- Backs up the thin left side wall of a vehicle's cover when someone pushes on it. Take 300 N inward.
- Datum: a point on the wall's outer face; distances run inboard, to the rear and down.
- The wall is steel, 1.5 mm thick. Nothing may stand out from its outer face.
- A frame post, 20 mm wide, has its face 52 mm inboard. Its centre is 4 mm forward of the datum in one place, and 4 mm to the rear in the other.
- The cover, with this part on it, is lowered past the post and lifted off for service, so the two must not be joined.
- In one of the two places a wheel of 150 mm diameter turns close by: from 9 to 49 mm inboard, its centre 76 mm to the rear and 54 down. It can rise 10 mm.
- 400 a year, dry indoor use.

A strut is needed that belongs to the wall and stops just short of the post. It is 51 mm long, so 1 mm is left: enough to slide past, and little enough that the wall soon finds support.

I bend it from 2 mm DC01 into an angle, which stays stiff at little weight. Its smallest section is about 60 mm², so 300 N gives 5 MPa where the push is spread evenly. Where the post's centre lies 4 mm to the rear, the post misses the leg and meets only the flat side, over 8.5 mm beside its own 3 mm corner radius. That is 17 mm², at 18 MPa. The push then runs about 8 mm beside the section's centre, and the bending brings the strut to about 21 MPa. DC01 yields at 140 MPa or more, so it holds in both places.

At the wall the angle's leg is cut back from 14 to 6 mm. This forms a tab that passes through a slot, and a shoulder that lies on the inside. The tab is welded from outside and ground flush, and the shoulder sets the depth.

The flat side is 25 mm wide at the wall, but only 18 from 6 mm inboard. At full width the risen wheel would pass only about 1 mm away. With the waist there are over 6.

CAD program (build123d, mm):

```python
"""Left shell bracket. Its tab goes through the side wall, and is welded and ground flush. Its other end stands 1 off a post, and backs the wall against a push."""

from build123d import *

UNDER = (Align.CENTER, Align.CENTER, Align.MAX)
WALL_T = 1.5
BRACKET_W = 25
TAB_LEG = 6
BRACKET_L, BRACKET_LEG, BRACKET_WAIST, TAB_L = 51, 14, 18, 6
SHEET_T = 2


def bent(points, t, r):
    """The section of a bent sheet: points follow one face, and the thickness t lies to their left. r: inside radius."""
    line = [Vector(p) for p in points]
    ways = [(b - a).normalized() for a, b in zip(line, line[1:])]
    lefts = [Vector(-w.Y, w.X) for w in ways]
    other = [p + (a + b) * (t / (1 + a.dot(b))) for p, a, b in zip(line, [lefts[0], *lefts], [*lefts, lefts[-1]])]
    with BuildSketch() as section:
        Polygon(*line, *other[::-1], align=None)
        for k in range(1, len(line) - 1):
            outside, inside = (line[k], other[k]) if ways[k - 1].cross(ways[k]).Z > 0 else (other[k], line[k])
            fillet(section.vertices().sort_by_distance(inside)[0], r)
            fillet(section.vertices().sort_by_distance(outside)[0], r + t)
    return section.sketch


def bracket_section(leg, grow=0.0):
    top, back = grow, -BRACKET_W / 2 - grow
    return bent([(BRACKET_W / 2 + grow, top), (back, top), (back, -leg - grow)], SHEET_T + 2 * grow, SHEET_T - grow)


with BuildPart() as bracket:
    with BuildSketch(Plane.XZ):
        add(bracket_section(BRACKET_LEG))
    extrude(amount=-BRACKET_L)
    with Locations((0, 0, -TAB_LEG)):  # the shoulder that lies on the wall
        Box(2 * BRACKET_W, 2 * WALL_T, BRACKET_LEG, align=UNDER, mode=Mode.SUBTRACT)
    with Locations((BRACKET_WAIST - BRACKET_W / 2, TAB_L)):  # room for the drive wheel
        Box(BRACKET_W, BRACKET_L, 3 * SHEET_T, align=(Align.MIN, Align.MIN, Align.CENTER), mode=Mode.SUBTRACT)

result = bracket.part
```
